On a drilling rig, hot air from the oil cooler must leave through slots in a door and not flow back to the fan. A duct bridges the gap. This part is its top, and it also holds the whole duct on the cooler.

Datum: the cooler's door-side face, its middle and its top surface.
- The duct's two side walls have outer faces at ±250 mm and end level with the cooler's top. The part is welded to them.
- Cooler top: three M6 threads, 17 mm back from the face, at -200, 0 and 200 mm.
- A 50 mm filler neck stands on the cooler, 65 mm back and 150 mm off the middle.
- The closed door has a soft foam strip whose surface lies 87 mm out; the duct should press 2 to 3 mm into it.
- Hot air, engine vibration. The duct must come off for cleaning.
- 12 a year.

It carries only the duct's own weight, so a flat sheet of DC01, 2 mm thick and laser-cut, is enough. It needs no bends: the side walls stiffen it once they are welded on.

Its width is 508 mm, 4 mm more than the walls on each side. That small ledge gives the fillet weld a place to sit.

Toward the door it reaches 89.5 mm beyond the cooler, so its edge presses 2.5 mm into the foam and closes the gap without holding the door open.

Toward the cooler it laps 28 mm. That leaves 7.7 mm of metal behind the screw holes and 12 mm to the filler neck. The three holes are 6.6 mm, which lets the welded duct be shifted a little before the screws are tightened. With those three out, the whole duct lifts off.

CAD program (build123d, mm):

```python
"""Air duct top.

The origin is the middle of the cooler's top surface, 55 mm behind its door-side face; y points to the door and z up.
"""

import math
from build123d import *

CLEAR = {3: 3.4, 6: 6.6, 8: 9, 10: 11, 12: 13.5, 16: 17.5}  # ISO 273, medium
HOUSE_HALF = 780
RADIATOR_Y = 630
COOLER_HALF = 55
AIR_DUCT_HALF = 250
AIR_DUCT_T = 2
AIR_DUCT_LAP = 28
DOOR_SEAL_T = 8
DOOR_SEAL_SQUEEZE = 2.5
AIR_DUCT_L = HOUSE_HALF - DOOR_SEAL_T + DOOR_SEAL_SQUEEZE - RADIATOR_Y - COOLER_HALF
AIR_DUCT_SCREWS = [(x, COOLER_HALF - 17) for x in (-200, 0, 200)]


def polar(r, angle, about=(0, 0)):
    return (about[0] + r * math.cos(math.radians(angle)), about[1] + r * math.sin(math.radians(angle)))


def heading(a, b):
    return math.degrees(math.atan2(b[1] - a[1], b[0] - a[0]))


def closed(stations):
    """A face from stations: (point,) is a corner, (start, end) a chamfer, (start, middle, end) an arc."""
    edges = []
    for here, after in zip(stations, stations[1:] + stations[:1]):
        if len(here) > 1:
            edges.append(Edge.make_three_point_arc(*here) if len(here) == 3 else Edge.make_line(*here))
        if math.dist(here[-1], after[0]) > 1e-6:
            edges.append(Edge.make_line(here[-1], after[0]))
    return Face(Wire(edges))


def contour(*corners):
    """A face through corners (x, y); a third number rounds the corner, or chamfers it if negative."""
    stations = []
    for before, here, after in zip(corners[-1:] + corners[:-1], corners, corners[1:] + corners[:1]):
        size, at = here[2] if len(here) > 2 else 0, here[:2]
        back, on = heading(at, before), heading(at, after)
        half = ((on - back + 180) % 360 - 180) / 2
        if size > 0:
            run, rise = size / abs(math.tan(math.radians(half))), size / abs(math.sin(math.radians(half))) - size
            stations.append((polar(run, back, at), polar(rise, back + half, at), polar(run, on, at)))
        else:
            stations.append((polar(-size, back, at), polar(-size, on, at)) if size else (at,))
    return closed(stations)


def span(x0, x1, y0, y1, r=0):
    return contour((x0, y0, r), (x1, y0, r), (x1, y1, r), (x0, y1, r))


with BuildPart() as part:
    with BuildSketch():
        add(span(-AIR_DUCT_HALF - 4, AIR_DUCT_HALF + 4, COOLER_HALF - AIR_DUCT_LAP, COOLER_HALF + AIR_DUCT_L, 2))
        with Locations(*AIR_DUCT_SCREWS):
            Circle(CLEAR[6] / 2, mode=Mode.SUBTRACT)
    extrude(amount=AIR_DUCT_T)

result = part.part
```
